A robot's plastic head is set down on its steel tower, slid 8 mm to the rear and locked there. One bracket inside each side wall holds it down. Datum: the line through the head's two studs on that side, and the head's underside.

- Studs: 120 mm apart, neck 5 mm across and 2 mm long, then a head 9 mm across. They may sit up to 1 mm off to any side.
- Side wall: 1.5 mm DC01 sheet, inner face 11.7 mm outside the stud line at the rim, leaning about 0.8° outward as it goes down.
- The head's underside rests on the bracket, whose top stands 0.4 mm above the tower's rim, so that the head clears the rim.
- Someone may pull the head upward; count on 50 N at each stud.
- The tower is painted after the bracket is in.
- 400 a year.

The wall is thin steel and gets painted afterwards, so I make the bracket of 1.5 mm DC01 and spot-weld it. No screw then shows outside. Sheet of 1.5 mm under a 2 mm neck also leaves 0.5 mm for paint and sliding.

It is an angle, 160 mm long. One leg lies under the head and reaches 9 mm inside the stud line. The other goes 22 mm down the wall at the wall's own lean, so that it lies flat for welding.

Each stud gets a keyhole: an 11 mm hole for its head and a 7 mm slot for its neck, both with 1 mm of play a side. Left and right brackets are turned by 180° to each other, and the head slides the same way on both. I therefore put a round hole at each end of the slot, 8 mm from the middle, and one piece serves both sides.

A pull of 50 N, 11 mm from the bend, gives about 50 MPa over a 30 mm strip.

The part in OpenSCAD (millimetres):

```openscad
// Head bracket.

$fn = 96;

SHEET = 1.5;  // steel covers and brackets, aluminium ducts
BEND_R = 2;  // inside radius on the brake
SHOULDER_Z = 246;
SHOULDER_H = 24;
DECK_H = 48;
DECK_Z = SHOULDER_Z + SHOULDER_H;
HOOD_GAP = 2.5;  // between the tower's foot and the deck below it
TOWER_Z = DECK_Z + DECK_H + HOOD_GAP;
TOWER_HALF = 160;
TAPER = 0.85;
HEAD_Z = 911;
HEAD_TILT = 15;
STUD_X = 138;
STUD_Y = 60;
STUD_D = 5;
STUD_HEAD = 9;
HEAD_SLIDE = 8;
KEYHOLE_PLAY = 1;  // a side
BRACKET_L = 160;
BRACKET_LEG = 22;
SIDES = [1, -1];
eps = 0.01;

// The tower's half width at a height above the floor.
function half_width(z) = TOWER_HALF - (z - TOWER_Z) * tan(TAPER);

// Points on an arc from one angle to another.
function arc(centre, r, from, to, steps = 24) =
    [for (i = [0:steps]) let (a = from + (to - from) * i / steps)
        centre + r * [cos(a), sin(a)]];

wall = half_width(HEAD_Z) - SHEET * 1.5 - STUD_X;
lean_angle = TAPER * cos(HEAD_TILT);
lean = tan(lean_angle);

// The section of the bent sheet: a flat top and a leaning leg.
module section() {
    corner_x = wall + lean * SHEET / 2;
    bend = [corner_x - (BEND_R + SHEET / 2) * tan((90 - lean_angle) / 2), -SHEET - BEND_R];
    foot = [wall + lean * BRACKET_LEG, -BRACKET_LEG];
    across = SHEET / 2 * [cos(lean_angle), sin(lean_angle)];
    polygon(concat(
        [[-9, 0]],
        arc(bend, BEND_R + SHEET, 90, lean_angle),
        [foot + across, foot - across],
        arc(bend, BEND_R, lean_angle, 90),
        [[-9, -SHEET]]
    ));
}

module keyhole() {
    square([STUD_D + 2 * KEYHOLE_PLAY, 2 * HEAD_SLIDE], center = true);
    for (side = SIDES)
        translate([0, side * HEAD_SLIDE])
            circle(STUD_HEAD / 2 + KEYHOLE_PLAY);
}

difference() {
    rotate([90, 0, 0])
        linear_extrude(BRACKET_L, center = true)
            section();
    for (side = SIDES)
        translate([0, side * STUD_Y, -SHEET - eps])
            linear_extrude(SHEET + 2 * eps)
                keyhole();
}
```
